This is the removable ear of a robot's shoulder: it carries the arm's second bearing and houses a cable loop. 300 a year.

Datum: shoulder axis and arm mid-plane; dimensions run outward, back and up.
- Turret: joint face 53 out, shelf 111 below. M6 threads at −35, −11, 61 and 93 back, and 8 mm dowels, 10 proud, at −23 and 77, all 101 below. Dowel spacing varies by ±0.04.
- Bearing: bore 120, from 44 to 52 out. The hub turns up to 52.
- Cables: they enter through a rubber grip for a 44 × 16 window, R5.5, 8 deep, centred 25 back and 98 below, then loop into the hub. The loop needs 35 of depth. A cable guide 106 across must pass the bearing end as the ear goes on.
- Cover: 114 round, 3 thick, six M4 on 105; a hand reaches through.

The bearing brings up to 2.9 kN fore and aft. The outside continues the turret's skin, radius 78 over the top, at most 120 out.

A domed, hollow shell at 300 a year suits sand casting in A356-T6, with one core for the cable room. Walls are 8 mm, and the floor below the cable window is 4.7 mm.

The spigot is 119.98 mm across and slides in the bearing, so the ear comes off. Its 110 mm bore passes the 106 mm guide and leaves a 5 mm wall. The joint face stands 1 mm clear of the hub.

The bearing force acts 101 mm above the fastenings: 2.9 kN × 0.101 m = 293 N m. The dowels, 100 mm apart, can take that as 2.9 kN each, up and down. The front one also takes the fore-and-aft force, which makes 4.1 kN, and sits in a reamed hole; the rear one in a slot 9 × 8.02 mm along their line, which absorbs the spacing error. Spigot, joint face, hole and slot are cut in one set-up.

Four M6 screws clamp 18 mm of metal. The cover lies on a seat 107 mm out, over a 96 mm hand opening; behind it, the cable room is 39 mm deep.

The part in build123d (millimetres):

```python
"""Shoulder cheek. The far ear, which carries the upper arm's second bearing.

The origin lies in the arm's mid-plane, 25 behind the shoulder axis and 308 below it; x runs back, y outward and z up.
"""

import math
from functools import cache
from types import SimpleNamespace as Sizes
from build123d import *

SHOULDER_X, SHOULDER_Z = -25, 308  # the shoulder axis, from the origin
DRAFT = 1.2  # on cast faces, from the parting
SLOPE = math.tan(math.radians(DRAFT))
CAST_FILLET = 4
SEAM = 1  # between links that turn on each other
LEAD_IN = 0.5  # on seats and spigots
FIT = 0.02  # off the diameter of a spigot that slides in, and the play of a bonded seat
PITCH = {2.5: 0.45, 3: 0.5, 4: 0.7, 5: 0.8, 6: 1.0, 8: 1.25}
TAP_DRILL = {2.5: 2.05, 3: 2.5, 4: 3.3, 5: 4.2, 6: 5.0, 8: 6.8}
CLEAR = {2.5: 2.9, 3: 3.4, 4: 4.5, 5: 5.5, 6: 6.6, 8: 9.0}
COUNTERBORE = {2.5: 5, 3: 6.2, 4: 8, 5: 9.5, 6: 11, 8: 14}
SUNK_HEAD = 2.24  # ISO 10642, times the thread
SHOULDER_BEARING = (120, 136, 8)
DRUM_R = 110
BASE_TOP = 163
TURRET_LOW = BASE_TOP + SEAM
EAR_R = 78
EAR_OUT = 113
EAR_FLAT = 34
TURRET_ROWS = [  # height, front, back, half width, half the flat of the side, fullness
    (TURRET_LOW, -DRUM_R, DRUM_R, DRUM_R, 0, 2), (182, -DRUM_R, DRUM_R, DRUM_R, 0, 2), (200, -104, DRUM_R, 110.3, 2, 2.05), (216, -88, 104, 111, 8, 2.3),
    (232, -78, 84, 112, 18, 2.6), (248, -80, 71, 112.8, 26, 2.9), (266, -91, 62, EAR_OUT, 31, 3.1), (287, -100, 56, EAR_OUT, EAR_FLAT, 3.2),
    (SHOULDER_Z, SHOULDER_X - EAR_R, SHOULDER_X + EAR_R, EAR_OUT, EAR_FLAT, 3.2)]
SCOOPS = [(-122, 227, 49), (135, 274, 69)]  # in front of and behind the neck: x, z, radius
TURRET_FLOOR = 197
CHEEK_Y, CHEEK_WALL, CHEEK_SCREW_X, CHEEK_SCREW_Z, CHEEK_GRIP = 53, 8, (-60, -36, 36, 68), 207, 18
CHEEK_DOWEL_X, CHEEK_DOWEL, SPIGOT_BORE, CHEEK_WINDOW = (-48, 52), (8, 20), 110, (44, 16)
CHEEK_SLOT = (9, CHEEK_DOWEL[0] + FIT)  # the front dowel places the cheek, and the rear one clocks it in a slot along their line
SHOULDER_COVER = Sizes(d=114, thick=3, y=107, opening=96, boss=100, pcd=105, n=6)
HARNESS_Z = 210
HUB_HALF = 52
UP, DOWN = (Align.CENTER, Align.CENTER, Align.MIN), (Align.CENTER, Align.CENTER, Align.MAX)
FAR = 300  # beyond any piece


def polar(r, angle, at=(0, 0)):
    return at[0] + r * math.cos(math.radians(angle)), at[1] + r * math.sin(math.radians(angle))


def ring(pcd, n, turn=0, at=(0, 0)):
    return [polar(pcd / 2, turn + 360 * k / n, at) for k in range(n)]


def corners(size, at=(0, 0)):
    return [(at[0] + a * size[0] / 2, at[1] + b * size[1] / 2) for a, b in ((1, 1), (-1, 1), (-1, -1), (1, -1))]


def rounded(size, r, at=(0, 0)):
    """A rectangle as four corner circles."""
    return [(x, y, r) for x, y in corners((size[0] - 2 * r, size[1] - 2 * r), at)]


def near_side(y, x=0, z=0):
    return Plane((x, y, z), (1, 0, 0), (0, -1, 0))


def far_side(y, x=0, z=0):
    return Plane((x, y, z), (1, 0, 0), (0, 1, 0))


def rim(circles, grow=0):
    """The line of a string laid anticlockwise round circles (x, y, r); one with a negative radius presses it in from outside."""
    circles = [(x, y, r + grow) for x, y, r in circles]
    ways = [math.degrees(math.atan2(b[1] - a[1], b[0] - a[0]) - math.acos((a[2] - b[2]) / math.dist(a[:2], b[:2]))) for a, b in zip(circles, circles[1:] + circles[:1])]
    edges = []
    for k, (circle, after) in enumerate(zip(circles, circles[1:] + circles[:1])):
        sweep = (ways[k] - ways[k - 1]) % 360 - 360 * (circle[2] < 0)
        edges.append(Edge.make_three_point_arc(*(polar(circle[2], ways[k] - sweep * part, circle) for part in (1, 0.5, 0))))
        edges.append(Edge.make_line(polar(circle[2], ways[k], circle), polar(after[2], ways[k], after)))
    return Wire(edges)


def outline(circles, grow=0):
    return Face(rim(circles, grow))


def rod(d, z0, z1, at=Plane.XY, centre=(0, 0)):
    return Solid.make_cylinder(d / 2, abs(z1 - z0), Plane(at.from_local_coords((*centre, min(z0, z1))), at.x_dir, at.z_dir))


def block(x=(-FAR, FAR), y=(-FAR, FAR), z=(-FAR, 2 * FAR)):
    return Solid.make_box(*(abs(b - a) for a, b in (x, y, z)), Plane((min(x), min(y), min(z))))


def turned(profile, soft=()):
    """A body of revolution about z, from the corners (radius, z) of its section; those whose numbers are in soft get a casting's fillet."""
    with BuildPart() as body:
        with BuildSketch(Plane.XZ) as half:
            with BuildLine():
                Polyline(*profile, close=True)
            make_face()
            for k in soft:
                fillet(half.vertices().sort_by_distance(profile[k])[0], CAST_FILLET)
        revolve(axis=Axis.Z)
    return body.part


def remove(*bodies):
    add(list(bodies), mode=Mode.SUBTRACT)


def even(rows, count):
    """Rows at even steps of their first number, on curves through the given rows that never overshoot them."""
    rates = [[(v - u) / (b[0] - a[0]) for u, v in zip(a, b)] for a, b in zip(rows, rows[1:])]
    slopes = [rates[0], *([2 * p * q / (p + q) if p * q > 0 else 0 for p, q in zip(a, b)] for a, b in zip(rates, rates[1:])), rates[-1]]
    out = []
    for i in range(count):
        s = rows[0][0] + (rows[-1][0] - rows[0][0]) * i / (count - 1)
        k = max(j for j in range(len(rates)) if rows[j][0] <= s)
        h = rows[k + 1][0] - rows[k][0]
        t = (s - rows[k][0]) / h
        out.append([(1 + 2 * t) * (1 - t) ** 2 * a + t * (1 - t) ** 2 * h * p + t * t * (3 - 2 * t) * b + t * t * (t - 1) * h * q for a, b, p, q in zip(rows[k], rows[k + 1], slopes[k], slopes[k + 1])])
    return out


def tapped(name, face, points, m, depth, through=False, mouth=0):
    """mouth: the diameter of a countersink."""
    return Sizes(kind="tap", name=name, face=face, points=points, d=m, depth=depth, through=through, mouth=mouth)


def drilled(name, face, points, m, depth, sink=0, over=0):
    """Clearance holes for screws of size m, counterbored sink deep; over: metal that stands above the face."""
    return Sizes(kind="drill", name=name, face=face, points=points, m=m, d=CLEAR.get(m, m), depth=depth, sink=sink, over=over)


def reamed(name, face, points, d, depth, through=False):
    return Sizes(kind="ream", name=name, face=face, points=points, d=d, depth=depth, through=through)


def bored(name, face, d, depth, seat=False, at=(0, 0), through=False):
    """A flat-bottomed bore; a seat is finished to H7, with a lead-in."""
    return Sizes(kind="bore", name=name, face=face, points=[at], d=d, depth=depth, seat=seat, through=through)


def pilot_depth(hole):
    """How deep the full diameter of the drill goes under a blind thread or reamed hole."""
    return hole.depth + (2 * PITCH[hole.d] if hole.kind == "tap" else 1)


def cut(*holes):
    """Cuts hole features into the piece that is being built."""
    for hole in holes:
        r = hole.d / 2
        with Locations(*(hole.face.location * Pos(point) for point in hole.points)):
            if hole.kind == "drill" and hole.sink + hole.over:
                with Locations((0, 0, hole.over)):
                    Cylinder(COUNTERBORE[hole.m] / 2, hole.sink + hole.over, align=DOWN, mode=Mode.SUBTRACT)
            Cylinder(r, hole.depth, align=DOWN, mode=Mode.SUBTRACT)
            if hole.kind == "mark":
                Cylinder(r, SEAM, align=UP, mode=Mode.SUBTRACT)
            if hole.kind == "sink":
                Cone(r, SUNK_HEAD * hole.m / 2, SUNK_HEAD * hole.m / 2 - r, align=DOWN, mode=Mode.SUBTRACT)
            if hole.kind == "tap" and hole.mouth:
                Cone(r, hole.mouth / 2, hole.mouth / 2 - r, align=DOWN, mode=Mode.SUBTRACT)
            if hole.kind == "bore" and hole.seat:
                Cone(r, r + LEAD_IN, LEAD_IN, align=DOWN, mode=Mode.SUBTRACT)
            if hole.kind in ("tap", "ream") and not hole.through:
                Cylinder(TAP_DRILL[hole.d] / 2 if hole.kind == "tap" else r - 2 * FIT, pilot_depth(hole), align=DOWN, mode=Mode.SUBTRACT)


def hub_ring(hub, at=(0, 0)):
    return ring(hub.pcd, hub.n, 0, at)


CHEEK_POINTS = [(x, -CHEEK_SCREW_Z) for x in CHEEK_SCREW_X]
FRONT_DOWEL, REAR_DOWEL = ((x, CHEEK_SCREW_Z) for x in CHEEK_DOWEL_X)
CHEEK_DOWEL_DEEP = CHEEK_DOWEL[1] / 2 + 1
COVER_SEAT = far_side(SHOULDER_COVER.y, SHOULDER_X, SHOULDER_Z)
CHEEK_HOLES = [
    drilled("cheek", far_side(CHEEK_Y + CHEEK_GRIP), CHEEK_POINTS, 6, CHEEK_GRIP, over=EAR_OUT - CHEEK_Y - CHEEK_GRIP),
    reamed("front dowel", near_side(CHEEK_Y), [FRONT_DOWEL], CHEEK_DOWEL[0], CHEEK_DOWEL_DEEP),
    bored("way for the harness", near_side(HUB_HALF - SHOULDER_BEARING[2], SHOULDER_X, SHOULDER_Z), SPIGOT_BORE, CHEEK_Y + CHEEK_WALL - HUB_HALF + SHOULDER_BEARING[2], seat=True, through=True),
    bored("seat of the cover", COVER_SEAT.offset(EAR_OUT + 1 - SHOULDER_COVER.y), SHOULDER_COVER.d + 1, EAR_OUT + 1 - SHOULDER_COVER.y),
    bored("hand opening", COVER_SEAT, SHOULDER_COVER.opening, SHOULDER_COVER.y - SHOULDER_COVER.boss, through=True),
    tapped("cover", COVER_SEAT, hub_ring(SHOULDER_COVER), 4, SHOULDER_COVER.y - SHOULDER_COVER.boss, through=True)]


def turret_edge(z, front, back, half, flat, n, way):
    """The front (way -1) or back (way 1) half of the turret's outline at a height: a flat on each side, and a superellipse between them."""
    middle, reach, steps = (front + back) / 2, (back - front) / 2 - flat, 400
    turns = [math.pi * (k / steps - 0.5) for k in range(steps + 1)]
    fine = [Vector(middle + way * (flat + reach * abs(math.cos(t)) ** (2 / n)), way * half * math.copysign(abs(math.sin(t)) ** (2 / n), t), z) for t in turns]
    fine = [Vector(middle, -way * half, z), *fine[1:-1], Vector(middle, way * half, z)]
    run = [0]
    for a, b in zip(fine, fine[1:]):
        run.append(run[-1] + (b - a).length)
    points = []
    for k in range(16):
        s = run[-1] * k / 16
        i = max(j for j in range(steps) if run[j] <= s)
        points.append(fine[i] + (fine[i + 1] - fine[i]) * ((s - run[i]) / (run[i + 1] - run[i])))
    return Edge.make_spline([*points, fine[-1]], [Vector(way * run[-1] / 16, 0, 0), Vector(-way * run[-1] / 16, 0, 0)], parameters=list(range(17)), scale=False)


@cache
def turret_body(wall=0, low=TURRET_LOW):
    """Drum, neck and both ears as one body; with a wall, the room inside it."""
    rows = [(z, front + wall, back - wall, half - wall, flat, n) for z, front, back, half, flat, n in even([(low, *TURRET_ROWS[0][1:]), *TURRET_ROWS[1:]], 17)]
    crown = turret_edge(*rows[-1], -1)
    with BuildPart() as body:
        add(Solid.make_loft([Wire([turret_edge(*row, -1), turret_edge(*row, 1)]) for row in rows]))
        revolve(Face(Wire([crown, Edge.make_line(crown @ 1, crown @ 0)])), Axis((SHOULDER_X, 0, SHOULDER_Z), (0, 1, 0)), 180)
        for x, z, r in SCOOPS:
            wide = r + wall + EAR_OUT * SLOPE
            remove(near_side(0, x, z) * turned([(0, -EAR_OUT), (wide, -EAR_OUT), (r + wall, 0), (wide, EAR_OUT), (0, EAR_OUT)]))
    return body.part


CHEEK_LOW = TURRET_FLOOR + 0.3
CHEEK_AXIS = near_side(0, SHOULDER_X, SHOULDER_Z)


def cheek_window(grow=0):
    return outline(rounded(CHEEK_WINDOW, 5.5), grow)


def cheek_slot():
    """Its flanks are finished to F8.."""
    with BuildSketch(near_side(CHEEK_Y)) as slot:
        with Locations(REAR_DOWEL):
            SlotOverall(*CHEEK_SLOT)
    return slot.sketch.face()


@cache
def cheek_room():
    """The room of the harness's loop.."""
    with BuildPart() as room:
        add(turret_body(CHEEK_WALL, TURRET_LOW - 4))
        add(block(y=(CHEEK_Y + CHEEK_WALL, FAR), z=(TURRET_FLOOR + 5, 2 * FAR)), mode=Mode.INTERSECT)
        remove(*(block(x, (0, FAR), (0, CHEEK_SCREW_Z + 10)) for x in ((-FAR, CHEEK_SCREW_X[1] + 10), (CHEEK_SCREW_X[2] - 10, FAR))))
        remove(rod(SHOULDER_COVER.d + 2, -SHOULDER_COVER.boss, -EAR_OUT, CHEEK_AXIS))
    return room.part


bore, _, width = SHOULDER_BEARING
r, tip = (bore - FIT) / 2, width - HUB_HALF
with BuildPart() as cheek:
    add(turret_body())
    add(block(y=(CHEEK_Y, FAR), z=(CHEEK_LOW, 2 * FAR)), mode=Mode.INTERSECT)
    add(CHEEK_AXIS * turned([(0, tip), (r - LEAD_IN, tip), (r, tip - LEAD_IN), (r, -CHEEK_Y), (0, -CHEEK_Y)]))
    remove(cheek_room())
    extrude(far_side(CHEEK_Y, 0, HARNESS_Z) * cheek_window(), CHEEK_WALL + 1, dir=(0, 1, 0), mode=Mode.SUBTRACT)
    cut(*CHEEK_HOLES)
    extrude(cheek_slot(), CHEEK_DOWEL_DEEP, dir=(0, 1, 0), mode=Mode.SUBTRACT)

result = cheek.part
```
